This wall closes the rear of a sealed transformer tank, cools its oil and gives as the oil swells. Datum: middle of the lower edge, on the inside face; x along the wall, y outward, z up.

1. The tank is 910 mm long. The wall overlaps the tank's bottom section up to z = 7, and the rim from z = 585.
2. Corner strips cover the last 26 mm at each end. A lifting lug stands against the wall from x = -419 to -429.
3. At least 5.5 m² of fin cheek, open to oil inside and air outside.
4. Hot oil pushes each cheek out by 0.6 mm on average.
5. A relief valve opens at about 17 kPa; the sheet should not yield before that.
6. Two 6 mm rods tie the fin tips, above and below, and need a flat seat on each fin.
7. At most 350 mm of depth. Outdoors, with rain.
8. 600 a year.

Cooling area sets the fins. Twenty-one fins, 235 mm deep and 578 mm high, give 21 x 2 x 0.578 x 0.235 = 5.7 m². Twenty would give 5.4 m², which is too little. At 40 mm pitch a 22nd fin would reach x = 425 and hit the lug.

The wall is corrugated from one S235 strip, so the fins have no seam along their tips. Each holds a 7 mm oil gap, with 30 mm of air between neighbours. The fin ends taper over 22 mm to a closed ridge, with flats for the rods. Each cheek has a shallow groove, 390 x 50 mm.

The sheet is 1.4 mm: thin enough to flex with the oil. At 1.2 mm its bending stress would be (1.4/1.2)² = 1.36 times as high.

The pressure requirement is missed on paper. I estimate 220 MPa at 15 kPa, so the 235 MPa yield comes at about 16 kPa, before the valve opens. The valve also sits above the oil, which stands 0.4 m over the middle of the fins and adds about 3.5 kPa there. So the sheet sees about 20.5 kPa, or 300 MPa, when the valve opens, and yields with only 12.5 kPa at the valve. The first unit needs a pressure test, and the valve a softer spring that lets it open at about 11 kPa: 14.5 kPa and 213 MPa at the sheet.

CAD program (FreeCAD, mm):

```python
"""Rear wall."""

import FreeCAD as App
import Part
from FreeCAD import Vector

REAR = Vector(0, 1, 0)
SIDES = (-1, 1)
TANK_L = 910
WALL_H = 600
FIN_GAP, FIN_RIM = 7, 11


class Fins:
    def __init__(self, count, pitch, depth, t):
        self.count, self.pitch, self.depth, self.t = count, pitch, depth, t


REAR_FINS = Fins(21, 40, 235, 1.4)  # count, pitch, depth and sheet; they give the cheek area that the brief asks
GROOVE_L, GROOVE_W, GROOVE_Y, GROOVE_FLANK = 390, 50, 90, 8
GROOVE_DEPTH = 1.2  # the grooves are shallow and not spot-welded shut
FIN_PINCH, FIN_TAPER = 1.1, 22
FIN_ROD_D = 6
FIN_ROD_Z = WALL_H / 2 - FIN_RIM + FIN_ROD_D / 2


def mirrored(half):
    """The points of a symmetric outline, from those of its right half."""
    return [*half, *[(-u, v) for u, v in reversed(half)]]


def slot(x, length, width):
    """An upright slot outline across X, centred on the groove."""
    r = width / 2
    c = length / 2 - r
    y1, y2 = GROOVE_Y - r, GROOVE_Y + r
    return Part.Wire([
        Part.LineSegment(Vector(x, y2, -c), Vector(x, y2, c)).toShape(),
        Part.Arc(Vector(x, y2, c), Vector(x, GROOVE_Y, c + r), Vector(x, y1, c)).toShape(),
        Part.LineSegment(Vector(x, y1, c), Vector(x, y1, -c)).toShape(),
        Part.Arc(Vector(x, y1, -c), Vector(x, GROOVE_Y, -c - r), Vector(x, y2, -c)).toShape(),
    ])


def fin_rod_y(fins):
    return fins.t + fins.depth - FIN_ROD_D / 2


def fin(fins, inset):
    """A fin's outside (inset 0) or the oil room in it (inset by the sheet): pinched ends, round nose, a groove in each cheek."""
    half, end, depth = FIN_GAP / 2 + fins.t - inset, WALL_H / 2 - FIN_RIM, fins.t + fins.depth - inset
    top = [(half, end - FIN_TAPER), (half - FIN_PINCH, end - inset), (fins.t - inset / 2, end + FIN_PINCH - inset)]
    points = [Vector(u, 0, v) for u, v in mirrored([*[(u, -v) for u, v in reversed(top)], *top])]
    body = Part.Face(Part.makePolygon([*points, points[0]])).extrude(REAR * depth)

    nose = Part.makeBox(2 * half, depth, WALL_H, Vector(-half, 0, -WALL_H / 2))
    corners = [e for e in nose.Edges if e.CenterOfMass.y > depth - 0.1 and e.Length > WALL_H - 0.1]
    body = body.common(nose.makeFillet(3.4 - inset, corners)).removeSplitter()

    for side in SIDES:
        groove = Part.makeLoft([
            slot(side * half, GROOVE_L, GROOVE_W),
            slot(side * (half - GROOVE_DEPTH), GROOVE_L - 2 * GROOVE_FLANK, GROOVE_W - 2 * GROOVE_FLANK),
        ], True, True)
        body = body.cut(groove)

    seat = FIN_ROD_D + 2 * inset
    for side in SIDES:
        corner = Vector(-fins.pitch / 2, fin_rod_y(fins) - seat / 2, side * FIN_ROD_Z - seat / 2)
        body = body.cut(Part.makeBox(fins.pitch, seat, seat, corner))  # flat seats for the rods
    return body.removeSplitter()


length = TANK_L
fins = REAR_FINS

outside, room = fin(fins, 0), fin(fins, fins.t)
places = [Vector((i - (fins.count - 1) / 2) * fins.pitch, 0, WALL_H / 2) for i in range(fins.count)]

wall = Part.makeBox(length, fins.t, WALL_H, Vector(-length / 2, 0, 0))
wall = wall.multiFuse([outside.translated(p) for p in places]).removeSplitter()
wall = wall.cut([room.translated(p) for p in places])

result = wall.removeSplitter()
Part.show(result)
```
